This rod pulls a tool holder into a spindle with 7.5 kN of spring force, and knocks it out when a cylinder pushes its tail with 16 kN. Datum: the spindle's nose face, plus to the tail; positions are with no tool. It then moves 6.5 mm forward.

- Holder's stud: end at 100.4, to be pushed 0.5 mm out at full stroke.
- Four claws hook on at 118: bore 18.04 ahead of it, 14.2 behind it to 129. They rock 6.3° inward at the tail. A 2 mm pin in each gap, at 115, keeps them spaced.
- Seat, bore 18.04, from 129.7; disc springs, bore 18.3, to 379.2.
- Spring guide, bore 18.04, then 16.2 from 389.2; M16 × 1.5 nut from 394.2 to 409.
- Collar hole 17 from 409 to 419; cylinder at 432.
- Blow air, 6 bar, from the tail.

600 a year.

The front end is a 13 mm nose starting at 106.4. After 6.5 mm it stands at 99.9, half a millimetre past the stud's end.

Behind it the head, 18 mm across and 6 mm long, pulls the claws. A 12 mm neck follows to 129.5, thin enough for their tails to rock in. With the 5 mm air hole the neck keeps 93 mm², so 7.5 kN makes 80 MPa; its corners have 1 mm radii. A 3 mm cross hole in the nose lets air out while the stud covers the end.

Head and shank are both 18 mm, so the rod comes from near-size bar. At 389.2 it steps down to the M16 thread, and the nut clamps the guide against that step. The tip is 14.3 mm, for the nut to pass, with 13 mm flats for a spanner. Its chamfered end takes 16 kN at about 160 MPa.

42CrMo4, turned and gun-drilled; the skin is hardened where it slides and strikes, and the thread stays soft.

The model, in CadQuery:

```python
"""Drawbar."""

import math
import cadquery as cq

EDGE, LEAD = 0.5, 1  # broken edge, lead-in chamfer
STUD_END_Z = 100.4
COLLAR_END_Z = 419
TIP_Z = 432
SHAFT_END_Z = 409
TIP_FLATS = 13
TIP_D = 14.3  # the corners are turned down for the nut to pass
STROKE = 6.5
KNOCK_OUT = 0.5
BAR_D, BAR_AIR_D, BAR_THREAD, PUSHER_D, BLOW_D = 18, 5, 16, 13, 3
BAR_HEAD_Z, BAR_NECK_Z, BAR_NECK_D, BAR_NECK_R = 112, 118, 12, 1
BAR_NUT_L = 14.8
GUIDE_WEB = 5
BAR_NUT_Z = SHAFT_END_Z - BAR_NUT_L
BAR_SHOULDER_Z = BAR_NUT_Z - GUIDE_WEB  # the nut clamps the guide against it
PUSHER_Z = STUD_END_Z + STROKE - KNOCK_OUT
BLOW_Z = PUSHER_Z + BLOW_D
CLAW_END_Z = 129
CLAW_PIN = 2
CLAW_PIN_Z = (BAR_HEAD_Z + BAR_NECK_Z) / 2

BAR_THREAD_END_Z = SHAFT_END_Z + 3
FLATS_Z = COLLAR_END_Z - 2
BAR_NECK_END_Z = CLAW_END_Z + 0.5

# half section, as (radius, z)
BAR_PROFILE = [
    (BAR_AIR_D / 2, PUSHER_Z),
    (PUSHER_D / 2 - EDGE, PUSHER_Z),
    (PUSHER_D / 2, PUSHER_Z + EDGE),
    (PUSHER_D / 2, BAR_HEAD_Z),
    (BAR_D / 2 - EDGE, BAR_HEAD_Z),
    (BAR_D / 2, BAR_HEAD_Z + EDGE),
    (BAR_D / 2, BAR_NECK_Z - EDGE),
    (BAR_D / 2 - EDGE, BAR_NECK_Z),
    (BAR_NECK_D / 2, BAR_NECK_Z),
    (BAR_NECK_D / 2, BAR_NECK_END_Z),
    (BAR_D / 2, BAR_NECK_END_Z),
    (BAR_D / 2, BAR_SHOULDER_Z),
    (BAR_THREAD / 2, BAR_SHOULDER_Z),
    (BAR_THREAD / 2, BAR_THREAD_END_Z - 1),
    (TIP_D / 2, BAR_THREAD_END_Z),
    (TIP_D / 2, TIP_Z - LEAD),
    (TIP_D / 2 - LEAD, TIP_Z),
    (BAR_AIR_D / 2, TIP_Z),
]

bar = (
    cq.Workplane("XZ")
    .polyline(BAR_PROFILE)
    .close()
    .revolve(360, (0, 0, 0), (0, 1, 0))
)

# both roots of the neck
bar = (
    bar.edges("%CIRCLE")
    .filter(lambda e: abs(e.radius() - BAR_NECK_D / 2) < 0.01 and e.Center().z > BAR_HEAD_Z)
    .fillet(BAR_NECK_R)
)

# lets the air out while the stud covers the end
blow_hole = (
    cq.Workplane("YZ", origin=(0, 0, BLOW_Z))
    .circle(BLOW_D / 2)
    .extrude(PUSHER_D, both=True)
)
bar = bar.cut(blow_hole)

# four claw pin holes, drilled as two crossing pairs
for plane in ("XZ", "YZ"):
    pin_holes = (
        cq.Workplane(plane, origin=(0, 0, CLAW_PIN_Z))
        .circle(CLAW_PIN / 2)
        .extrude(BAR_D, both=True)
    )
    bar = bar.cut(pin_holes)

# hexagon on the tip, with corners on the X axis
flats = (
    cq.Workplane("XY", origin=(0, 0, FLATS_Z))
    .circle(BAR_D)
    .polygon(6, TIP_FLATS / math.cos(math.pi / 6))
    .extrude(TIP_Z - FLATS_Z)
)
bar = bar.cut(flats)

result = bar
```
